Where a robot's mast link meets its shoulder, the link's side lies deeper than the bearing cheek beside it. That step could trap a sleeve, so a filler piece has to lead smoothly from one to the other. It turns with the link.

Datum: distance along the link from the shoulder axis, and outward from the link end's flat side.

- Flat side: 50 mm wide, from 48 to 150 mm along. At 48 mm it ends straight across, in a step 9 mm down.
- Cheek: round, 46 mm radius about the axis, outer face 25 mm outward, inner face 8 mm inward. It stands still.
- Link tube: begins at 150 mm, outer face 5 mm outward.
- The link end has two M3 threads at 143 mm along, 12 mm either side of the middle.
- It carries no load but knocks, and should add little weight to the arm.
- 150 a year, painted to match.

This is a shape with no structural job, so it is printed in PA12 and needs no tool.

Seen from the edge it is a wedge: 24 mm thick beside the cheek, 5 mm thick at the tube, with both bends of the slope rounded to 70 mm. The thick end is hollowed to a 48 mm radius about the shoulder axis, which leaves 2 mm to the round cheek over its whole width at every angle, and stays 1 mm inside the cheek's face. At the other end 0.3 mm is left before the tube.

With a thick end straight across, the gap to the cheek would open from 2 mm in the middle to 8 mm at both sides, and this wedge could draw in a sleeve as the link turns. So the sides reach in to 41 mm along. The link's own end is straight and would leave the same wedge beside the cheek's inner 8 mm. So both sides also reach 8 mm down past the flat side, as lips that follow the same radius and stop 0.3 mm before the link's end; 1 mm is left below them. The lips start 12 mm either side of the middle, where they are 1.2 mm thick; nearer in they would thin out to a knife edge. Between them the link's bare end leaves 2 to 3.5 mm to the cheek, but a sleeve would first have to pass the 2 mm gap.

It is as wide as the link, 50 mm, with 4.5 mm radii on the long outer edges. A pocket 13 mm deep from the hidden side takes weight out of the thick end.

Two countersunk M3 screws hold it where it is thin, so 10 mm screws reach the threads. The thick end only rests on the link's side, which is enough for a piece without load.

The model, in OpenSCAD:

```openscad
// Lug fairing.
//
// Leads from the link's side out to the cheek's face.
//
// x runs along the link from the shoulder axis; the link end's flat side is at z = -34, and outward is -z.

$fn = 96;
eps = 0.01;

SIDES = [-1, 1];
CLEAR = 3.4;  // for M3
SUNK_HEAD = 2.24;  // ISO 10642, times the thread
LOWER_DEPTH = 50;
EDGE = 5;
LUG_STUB = 150;
LUG_Z0 = -39;
FLARE_FROM = 48;
FLARE = 19;
FLARE_TIP = 40;  // the hollow trims the sides back to 41
LIP = 8;  // the lips' reach past the flat side
LIP_FROM = 12;  // their start from the middle
FAIRING_SCREWS = [[143, -12], [143, 12]];

base = LUG_Z0 + EDGE;
half = LOWER_DEPTH / 2;

// The outer face, seen from the side
SLOPE_FROM = 62;
SLOPE_TO = 128;
BEND = 70;
BEND_STEPS = 16;
ROUND = EDGE - 0.5;
ROUND_STEPS = $fn / 4;

slope = atan2(FLARE, SLOPE_TO - SLOPE_FROM);
tangent = BEND * tan(slope / 2);

// [x, z, tilt] along the outer face
path = concat(
    [[FLARE_TIP, LUG_Z0 - FLARE, 0]],
    [for (i = [0:BEND_STEPS])
        let (a = slope * i / BEND_STEPS)
        [SLOPE_FROM - tangent + BEND * sin(a), LUG_Z0 - FLARE + BEND * (1 - cos(a)), a]],
    [for (i = [0:BEND_STEPS])
        let (a = slope * (1 - i / BEND_STEPS))
        [SLOPE_TO + tangent - BEND * sin(a), LUG_Z0 - BEND * (1 - cos(a)), a]],
    [[LUG_STUB - 0.3, LUG_Z0, 0]]
);

// [y, depth below the outer face] across the rounded long edges
rim = concat(
    [for (i = [0:ROUND_STEPS])
        let (a = 90 * i / ROUND_STEPS)
        [-half + ROUND - ROUND * cos(a), ROUND - ROUND * sin(a)]],
    [for (i = [0:ROUND_STEPS])
        let (a = 90 * (1 - i / ROUND_STEPS))
        [half - ROUND + ROUND * cos(a), ROUND - ROUND * sin(a)]]
);

module flared_plate() {
    n = len(rim) + 2;
    last = len(path) - 1;
    points = [
        for (p = path)
            each concat(
                [[p[0], -half, base]],
                [for (q = rim) [p[0] - q[1] * sin(p[2]), q[0], p[1] + q[1] * cos(p[2])]],
                [[p[0], half, base]]
            )
    ];
    faces = concat(
        [[for (i = [0:n - 1]) i]],
        [for (j = [0:last - 1], i = [0:n - 1])
            let (k = (i + 1) % n)
            [j * n + k, j * n + i, (j + 1) * n + i, (j + 1) * n + k]],
        [[for (i = [n - 1:-1:0]) last * n + i]]
    );
    polyhedron(points, faces, convexity = 4);
}

module pocket(x0, x1, y0, y1, z0, z1, radius) {
    translate([0, 0, z0])
        linear_extrude(z1 - z0)
            offset(r = radius) offset(delta = -radius)
                translate([x0, y0]) square([x1 - x0, y1 - y0]);
}

// A screw hole up from z0 to z1, with a 90 degree countersink at z0
module countersink(m, z0, z1) {
    depth = 0.62 * m;
    r = SUNK_HEAD * m / 2;
    translate([0, 0, z0 - eps]) {
        cylinder(h = z1 - z0 + 2 * eps, d = CLEAR);
        cylinder(h = depth + eps, r1 = r + eps, r2 = r - depth);
    }
}

difference() {
    union() {
        flared_plate();
        for (s = SIDES)  // lips in front of the link's straight end
            translate([FLARE_TIP, s > 0 ? LIP_FROM : -half, base - 1])
                cube([FLARE_FROM - 0.3 - FLARE_TIP, half - LIP_FROM, LIP + 1]);
    }
    pocket(FLARE_FROM + 3, 88, 4 - half, half - 4, base - 13, base + eps, 3);
    // follows the round cheek, 2 mm away
    translate([0, 0, 2 * LUG_Z0])
        cylinder(h = -2 * LUG_Z0, r = FLARE_FROM, $fn = 360);
    for (p = FAIRING_SCREWS)
        translate(p) countersink(3, LUG_Z0, base);
}
```
